- Passes one signal line, 24 V DC and 2 A, from a circuit board to a sprung contact on a robot's tool.
- Depths are from the contact face.
- Set in a plastic plate during moulding; the plate's front lies 0.1 mm deep and its back 3.4 mm deep.
- Board: 3.4 to 4.2 mm deep, with a 1.0 mm plated hole for soldering from behind.
- Next pad: 3.5 mm away, centre to centre.
- Must not turn loose or push through under a million touches.
- Oil mist, up to 60 °C.
- 18,000 a year.

A tiny round piece in this number suits an automatic lathe, and brass C360 cuts cleanly and solders well. Gold over nickel keeps the contact face from tarnishing.

The head is 2.5 mm across, a fair target for a sprung contact, and leaves 1 mm to its neighbour. Behind it a 1.2 mm waist, 0.9 mm long, fills with plastic. The 1.8 mm collar after it locks the pad against being pulled out, and the head's underside stops it from being pushed in.

The collar ends 3.4 mm deep, level with the plate's back, so the board rests against it. From there a 0.8 mm tail runs 1.1 mm: through the 0.8 mm board and 0.3 mm beyond, for the solder. The tail is the thinnest section, and 2 A over 0.5 mm² is 4 A/mm².

CAD program (CadQuery, mm):

```python
"""Contact pad. Its origin is the middle of the contact face."""

import cadquery as cq

PAD_D = 2.5
PAD_HEAD_L = 1
PAD_L, PAD_TAIL_D, PAD_TAIL_L = 4.5, 0.8, 1.1           # the tail is soldered into the board
PAD_WAIST_D, PAD_WAIST_L, PAD_COLLAR_D = 1.2, 0.9, 1.8  # anchor in the moulding

waist_end, collar_end = -PAD_HEAD_L - PAD_WAIST_L, PAD_TAIL_L - PAD_L

result = (
    cq.Workplane("XY")
    .circle(PAD_D / 2).extrude(-PAD_HEAD_L)
    .union(cq.Workplane("XY").circle(PAD_WAIST_D / 2).extrude(waist_end))
    .union(cq.Workplane("XY").workplane(offset=waist_end).circle(PAD_COLLAR_D / 2).extrude(collar_end - waist_end))
    .union(cq.Workplane("XY").workplane(offset=collar_end).circle(PAD_TAIL_D / 2).extrude(-PAD_TAIL_L))
)
```
